- Rear end of a quadcopter: holds battery socket, video antenna and control receiver.
- Datum: deck surface, midway between two 5 mm posts at x = ±10 mm. The posts are 19 mm tall, and a roof plate goes on them last, ending 3.8 mm behind them.
- The deck continues under |x| = 11 to 14.8 mm, to 26.5 mm behind the posts.
- XT60 panel socket: body 15.8 × 8.3 × 15 mm, flange 27 × 8.5 × 2.5 mm, two 2.2 × 9.5 mm tapping screws 20.5 mm apart. The battery lies on the roof, and its plug is pushed and pulled by hand every flight.
- Antenna: 3.6 mm stem with a conical root and a 3 mm neck about 10 mm above the root's end. It should go in without tools. Its lead ends in a plug up to 2.6 × 2 mm that must pass first.
- Receiver: 12 × 18 × 4.4 mm, taped.
- Rear propellers sweep to 24.6 mm from the centreline.
- Side panels stand outside |x| = 15.2 mm, to 20 mm behind the posts. The video transmitter ends 4.5 mm ahead of the posts.
- Crashes and vibration; 1,500 a year.

A sloping socket, a snap-in antenna and a shelf in one piece would need a mould with several slides. Powder-printed PA12 makes these undercuts without supports and is tough enough for the snap fingers.

Two sleeves of 5.4 mm bore slide over the posts and are trapped by the roof plate. Two 3.2 mm fins stand on the deck and carry the head.

The head faces up and back at 40°, so the plug comes in from behind the battery. The socket has 0.25 mm play all round, its flange is sunk 2.5 mm, and the screws bite into 1.7 mm pilots that go 8 mm deeper.

Below it the antenna's root rests in a conical seat. Four fingers, 0.9 mm thick, snap into the neck and press 0.12 mm into it, so it can't rattle. A 3 × 2.5 mm window in the seat lets the lead's plug through. The receiver is taped under a 1.6 mm shelf between the fins.

CAD program (FreeCAD, mm):

```python
"""Tail holder. x points to the craft's left and y to the rear; the datum on the deck, midway between the posts, lies at (0, 63.5, 19)."""

import FreeCAD as App
import Part
from FreeCAD import Vector

PLATE_T = 3
ARM_T = 6
ARM_Z = 10
STANDOFF_L = 19
MIDDLE_Z = ARM_Z + ARM_T
DECK_Z = MIDDLE_Z + PLATE_T
TOP_Z = DECK_Z + STANDOFF_L
TAIL_POST = (10, 63.5)
STANDOFF_D = 5
TOP_OUTLINE = [(7, -57), (9, -60), (9, -67.2, 3), (16.5, -67.2, 3.5), (16.5, -59), (13.8, -52, 6), (13.8, -37, 6), (16.4, -30), (16.4, -21), (14, -18),
               (14, 18), (16.2, 20.5), (16.2, 28.5), (14, 31), (14, 58.5), (15, 60), (15, 67.3)]
SLEEVE_PLAY = 0.2
SOCKET_AT, TAIL_SLOPE = (0, 83.5, 45.7), 40
HEAD_W, HEAD_H, HEAD_L, HEAD_BEVEL = 30, 14, 17, 3.6
XT60_W = 15.8
XT60_H = 8.3
FLANGE_W, FLANGE_T, FLANGE_PITCH, PILOT_D, PILOT_DEPTH = 27, 2.5, 20.5, 1.7, 10.5
ANTENNA_DROP, ANTENNA_R, ANTENNA_ROOT, ANTENNA_PLAY = 16.7, 1.8, -8, 0.08
BULKHEAD_Z, BULKHEAD_T, FINGER_END, FINGER_T, FINGER_SLIT, LEDGE_T = -4.5, 2.5, 3.6, 0.9, 0.8, 1.2
BARB, BARB_SQUEEZE = 0.3, 0.12  # four fingers snap into the antenna's neck, press on it, and keep its root in a conical seat
PLUG_WINDOW_W, PLUG_WINDOW_H, PLUG_WINDOW_R = 3, 2.5, 0.3  # in that seat: the lead's U.FL plug, up to 2.6 wide and 2 high, is threaded through it
ANTENNA_CONE = [(ANTENNA_R - 0.6, ANTENNA_ROOT), (ANTENNA_R, ANTENNA_ROOT + 0.6)]
ANTENNA_NECK = [(ANTENNA_R, 1.8), (ANTENNA_R - BARB, 2.1), (ANTENNA_R - BARB, 2.7), (ANTENNA_R, 3.4)]
FIN_X, FIN_T = 11.8, 3.2
FIN = [(60, DECK_Z), (98, DECK_Z), (101.5, 24), (98, 29), (89, 29), (85.5, 37), (83, 43), (68, TOP_Z), (60, TOP_Z)]
FIN_WINDOW = [(72, 31), (75, 26), (80.5, 26), (76.5, 32)]
SHELF_Y, SHELF_L, SHELF_Z, SHELF_T = 79, 14, 23.4, 1.6  # carries the receiver


def both(*points):
    """Each place on the left and on the right."""
    return [(side * x, y) for x, y in points for side in (1, -1)]


def flipped(points):
    return [(-x, y) for x, y in points]


def whole(half):
    """A symmetric outline from its left half."""
    return half + flipped([p for p in half[::-1] if p[0]])


def outline(points):
    """A polygon with sharp corners; points without a third number lie at z = 0."""
    corners = [Vector(*p) for p in points]
    return Part.Face(Part.makePolygon(corners + corners[:1]))


def turned_profile(points):
    """A half section, given as radius and height, for a revolve about z."""
    return outline([(r, 0, z) for r, z in points])


TAIL_PLANE = App.Placement(Vector(*SOCKET_AT), App.Rotation(Vector(1, 0, 0), TAIL_SLOPE - 90))  # its y points down and back


def on_tail(shape):
    """A shape drawn about the origin, moved to the tail plane."""
    return shape.transformed(TAIL_PLANE.toMatrix())


def xt60_outline(play):
    """XT60: square at plus, two corners cut at minus."""
    w, h = XT60_W / 2 + play, XT60_H / 2 + play
    return [(w, -h), (w, h), (2.6 - w, h), (-w, h - 2.6), (-w, 2.6 - h), (2.6 - w, -h)]


def slot(length, width):
    """A face with round ends, centred on the origin, given its overall length."""
    r = width / 2
    x = length / 2 - r
    return Part.Face(Part.Wire([
        Part.LineSegment(Vector(-x, -r, 0), Vector(x, -r, 0)).toShape(),
        Part.Arc(Vector(x, -r, 0), Vector(x + r, 0, 0), Vector(x, r, 0)).toShape(),
        Part.LineSegment(Vector(x, r, 0), Vector(-x, r, 0)).toShape(),
        Part.Arc(Vector(-x, r, 0), Vector(-x - r, 0, 0), Vector(-x, -r, 0)).toShape(),
    ]))


def antenna_sleeve():
    """A conical seat that is open for the lead and its plug, a guide, and beyond the bulkhead four fingers with barbs."""
    bore, barb, floor = ANTENNA_R + ANTENNA_PLAY, ANTENNA_R - BARB - BARB_SQUEEZE, ANTENNA_ROOT - LEDGE_T
    (tip, _), (_, cone_z) = ANTENNA_CONE
    (_, ramp_z), (_, neck_from), (_, neck_to), _ = ANTENNA_NECK
    profile = turned_profile([(bore, cone_z + ANTENNA_PLAY), (tip, ANTENNA_ROOT), (tip, floor), (bore + 0.8, floor), (bore + 1.5, ANTENNA_ROOT), (bore + 1.5, BULKHEAD_Z), (bore + FINGER_T, BULKHEAD_Z + 0.6),
                              (bore + FINGER_T, FINGER_END), (bore, FINGER_END), (barb, neck_to), (barb, neck_from + BARB_SQUEEZE), (bore, ramp_z - ANTENNA_PLAY)])
    sleeve = profile.revolve(Vector(0, 0, 0), Vector(0, 0, 1), 360)
    slit = Part.makeBox(4 * bore, FINGER_SLIT, FINGER_END - BULKHEAD_Z, Vector(-2 * bore, -FINGER_SLIT / 2, BULKHEAD_Z))
    for angle in (0, 90):
        sleeve = sleeve.cut(slit.rotated(Vector(0, 0, 0), Vector(0, 0, 1), angle))
    window = Part.makeBox(PLUG_WINDOW_W, PLUG_WINDOW_H, BULKHEAD_Z - floor, Vector(-PLUG_WINDOW_W / 2, -PLUG_WINDOW_H / 2, floor))
    window = window.makeFillet(PLUG_WINDOW_R, [e for e in window.Edges if e.BoundBox.ZLength > 1])
    return sleeve.cut(window)


w, h, b = HEAD_W / 2, HEAD_H / 2, HEAD_BEVEL
head = whole([(w - b - 2, -h), (w - b - 0.4, -h + 1.2), (w - 1, -h + 1.2), (w, -h + b), (w, h - b + 1), (w - b + 1, h)])
part = on_tail(outline(head).extrude(Vector(0, 0, -HEAD_L)))
bulkhead = outline(whole([(FIN_X, h), (FIN_X, ANTENNA_DROP - 3), (4, ANTENNA_DROP + 3.5)])).extrude(Vector(0, 0, -BULKHEAD_T))
part = part.fuse(on_tail(bulkhead.translated(Vector(0, 0, BULKHEAD_Z)))).removeSplitter()
part = part.cut(on_tail(Part.makeCylinder(ANTENNA_R + 1, -2 * ANTENNA_ROOT, Vector(0, ANTENNA_DROP, ANTENNA_ROOT))))
part = part.fuse(on_tail(antenna_sleeve().translated(Vector(0, ANTENNA_DROP, 0)))).removeSplitter()

for x in (FIN_X, -FIN_X - FIN_T):
    fin = outline([(x, y, z) for y, z in FIN]).extrude(Vector(FIN_T, 0, 0))
    window = outline([(x, y, z) for y, z in FIN_WINDOW]).extrude(Vector(FIN_T, 0, 0))
    window = window.makeFillet(0.8, [e for e in window.Edges if e.BoundBox.XLength > FIN_T / 2])
    part = part.fuse(fin).removeSplitter().cut(window)

shelf = Part.makeBox(2 * FIN_X, SHELF_L, SHELF_T, Vector(-FIN_X, SHELF_Y - SHELF_L / 2, SHELF_Z))
part = part.fuse(shelf).removeSplitter()

posts = [Vector(x, y, DECK_Z) for x, y in both(TAIL_POST)]
for at in posts:
    part = part.fuse(Part.makeCylinder(STANDOFF_D / 2 + 1.4, STANDOFF_L, at)).removeSplitter()
for at in posts:
    part = part.cut(Part.makeCylinder(STANDOFF_D / 2 + SLEEVE_PLAY, STANDOFF_L, at))

# room for the top plate
part = part.cut(Part.makeBox(HEAD_W + 2, HEAD_L, HEAD_L, Vector(-HEAD_W / 2 - 1, TOP_OUTLINE[-1][1] + 0.2 - HEAD_L, TOP_Z)))

part = part.cut(on_tail(slot(FLANGE_W + 0.4, XT60_H + 0.6).extrude(Vector(0, 0, -FLANGE_T))))
part = part.cut(on_tail(outline(xt60_outline(0.25)).extrude(Vector(0, 0, -HEAD_L))))
for x, y in both((FLANGE_PITCH / 2, 0)):
    part = part.cut(on_tail(Part.makeCylinder(PILOT_D / 2, PILOT_DEPTH, Vector(x, y, -PILOT_DEPTH))))
for x in (-4.5, 0, 4.5):  # grip grooves
    part = part.cut(on_tail(Part.makeBox(1.4, 1.4, 11.5, Vector(x - 0.7, -h - 0.7, -11.5))))

result = part.removeSplitter()
Part.show(result)
```
